A servo's second reduction, roughly 3.1:1, needs its large wheel. It is fixed on a 1.8 mm shaft that has a flat, 1.6 mm across it, and it goes on from below once the shaft hangs in place.

Datum is the underside of the fixed piece above, where the end of a hollow axle, 3 mm outside and 2 mm inside, surrounds the shaft. With the shaft at its running height, its flat ends at -0.1 in a step, which the wheel is pushed up to. The wheel must also stop the shaft from rising there, after 0.1 mm of float.

The driving pinion is 5.55 mm away: nine teeth, module 0.3, shift +0.45, tip diameter 3.48, from -1.6 to -0.2. The wheel turns in a pocket 9.0 mm across, floor at -1.6.

Peak torque 59 mN m at up to 2,030 rpm, greased. Build rate 1,200 a year.

With nine teeth on the pinion, 28 give 3.1:1, and a shift of -0.45 keeps the centre distance at 5.55 mm. The tips reach 8.73 mm, 0.13 mm clear of the pocket.

The toothed disc is 1.2 mm thick, from -1.4 to -0.2, level with the pinion's upper end and 0.2 mm above the floor. A hub 3 mm across rises another 0.1 mm. Only this small face can touch the axle's end, so the shaft's lift is stopped near the centre, where it rubs least, and the teeth stay clear.

There is no force available for a press from below, so the bore has a flat, broached 0.02 mm over the shaft. The flat drives and retaining compound fills the play and holds the wheel up.

Turned, broached and hobbed 16MnCr5 is case-hardened for the flanks.

The model, in CadQuery:

```python
"""Second wheel. z = 0 is its underside, 1.4 mm below the datum; among the heights here, DECK is the datum."""

import math
import cadquery as cq

PRESSURE_ANGLE, DEDENDUM = 20, 1.25
THIN_FAST = 0.015
MODULE, TEETH, SHIFT, ADDENDUM = 0.3, 28, -0.45, 1
BOND_PLAY = 0.02
CENTRE_D, CENTRE_FLAT = 1.8, 1.6  # the shaft passes through the hollow axle; this wheel drives its flat
HUB_2 = 3
DECK = 31.2
FLOAT = 0.1
WHEEL_2_Z = (29.8, 31)

TIP_D = MODULE * (TEETH + 2 * (SHIFT + ADDENDUM))
ROOT_D = MODULE * (TEETH + 2 * (SHIFT - DEDENDUM))
BASE_D = MODULE * TEETH * math.cos(math.radians(PRESSURE_ANGLE))


def involute(angle):
    return math.tan(angle) - angle


def half_tooth(d):
    """Half the angle that a tooth spans at a diameter."""
    flank = math.radians(PRESSURE_ANGLE)
    thick = MODULE * (math.pi / 2 + 2 * SHIFT * math.tan(flank)) - THIN_FAST
    return math.degrees(thick / (MODULE * TEETH) + involute(flank) - involute(math.acos(BASE_D / d)))


def polar(radius, angle):
    return radius * math.cos(math.radians(angle)), radius * math.sin(math.radians(angle))


def tooth_gaps(height):
    """What the hob takes from a blank; one tooth stands on +x."""
    base_r, root_r, outer_r = BASE_D / 2, ROOT_D / 2, TIP_D / 2 + 0.01
    radii = [base_r + share * (outer_r - base_r) for share in (0, 0.1, 0.3, 0.6, 1)]
    side = [(r, half_tooth(2 * r)) for r in radii]
    near = [polar(r, a) for r, a in side]
    far = [polar(r, 360 / TEETH - a) for r, a in side]
    gap = (
        cq.Workplane("XY")
        .moveTo(*near[0])
        .spline(near[1:], includeCurrent=True)
        .lineTo(*polar(outer_r + MODULE, 180 / TEETH))
        .lineTo(*far[-1])
        .spline(far[-2::-1], includeCurrent=True)
        .threePointArc(polar(root_r, 180 / TEETH), near[0])
        .close()
        .extrude(height)
        .val()
    )
    return cq.Workplane("XY").polarArray(0, 0, 360, TEETH).eachpoint(lambda loc: gap.moved(loc))


wheel_height = WHEEL_2_Z[1] - WHEEL_2_Z[0]
hub_top = DECK - FLOAT - WHEEL_2_Z[0]

wheel = (
    cq.Workplane("XY")
    .circle(TIP_D / 2)
    .extrude(wheel_height)
    .cut(tooth_gaps(wheel_height))
    .union(cq.Workplane("XY").circle(HUB_2 / 2).extrude(hub_top))
)

# the bore, with its flat toward +x
bore_r = (CENTRE_D + BOND_PLAY) / 2
flat_x = CENTRE_FLAT - (CENTRE_D - BOND_PLAY) / 2
flat_y = math.sqrt(bore_r**2 - flat_x**2)
bore = (
    cq.Workplane("XY")
    .moveTo(flat_x, -flat_y)
    .lineTo(flat_x, flat_y)
    .threePointArc((-bore_r, 0), (flat_x, -flat_y))
    .close()
    .extrude(hub_top)
)

result = wheel.cut(bore)
```
